Insulating ring for one end of an electric heater zone

- The zone is 110 mm high. One of these rings goes round each end of it; a different ring fills the middle, from 30 to 80 mm.
- A heater lead leaves radially 15 mm from each end of the zone, in an alumina bush 12 mm across. This ring must locate the bush. The bush's holes in the parts inside and outside are loose, 16 and 20 mm.
- Inside the ring: a ceramic heater former, 300 mm outside diameter. Outside it: a steel canister, bore 416.96 mm.
- The zone is built on the bench and then slid sideways into the open half of the canister.
- The heating wire lies 45.5 mm inside the former's outer face and reaches 1,320 °C. The canister should stay near 120 °C. Dry air.
- The lowest ring carries 830 mm of similar insulation.
- 480 a year.

Ceramic fibre board stands the heat, insulates, and is firm enough to carry the stack above. At 480 a year each ring is routed from board and its one port is drilled.

- **Height:** 30 mm, which is what the middle ring leaves at each end of the zone.
- **Port:** at half height, 15 mm. Either way up, the same ring therefore fits the other end of the zone, and one part serves all twelve places.
- **Port diameter:** 12.2 mm, which leaves 0.1 mm a side for refractory cement. The bush is fixed here only, so the stack can settle without shearing it in the looser holes.
- **Bore:** 300.2 mm, 0.1 mm a side over the former.
- **Outside:** 416 mm. The 0.48 mm a side to the canister lets the finished zone slide in, and the wall still fills nearly all the room with 57.9 mm of insulation.

CAD program (build123d, mm):

```python
"""Lead insulator."""

from build123d import *

X = Vector(1, 0, 0)
CAN_R = 210
LEAD_RING_T = 30
FORMER_R = (86, 150)
FIBRE_R = 208
SPIRAL_Z = (15, 41, 69, 95)
LEAD_Z = (SPIRAL_Z[0], SPIRAL_Z[-1])
CEMENT_GAP = 0.1
BUSH_SEAT = 12.2


def facing(at, out, across=None):
    """A place whose z points out of a face."""
    return Plane(at, x_dir=across, z_dir=out).location


CUT = Mode.SUBTRACT
STANDING = (Align.CENTER, Align.CENTER, Align.MIN)


def rod(d, start, way, length, mode=Mode.ADD):
    with Locations(facing(start, way)):
        Cylinder(d / 2, length, align=STANDING, mode=mode)


def turned(profile, mode=Mode.ADD, arc=360):
    """A profile of (radius, z) revolved about z."""
    with BuildSketch(Plane.XZ) as section:
        Polygon(*profile, align=None)
    revolve(section.sketch, Axis.Z, arc, mode=mode)


def tube(outer, inner, z0, z1, mode=Mode.ADD):
    turned([(inner, z0), (outer, z0), (outer, z1), (inner, z1)], mode)


thickness = LEAD_RING_T
port = BUSH_SEAT
z = LEAD_Z[0]

with BuildPart() as layer:
    tube(FIBRE_R, FORMER_R[1] + CEMENT_GAP, 0, thickness)
    rod(port, (0, 0, z), X, CAN_R, CUT)

result = layer.part
```
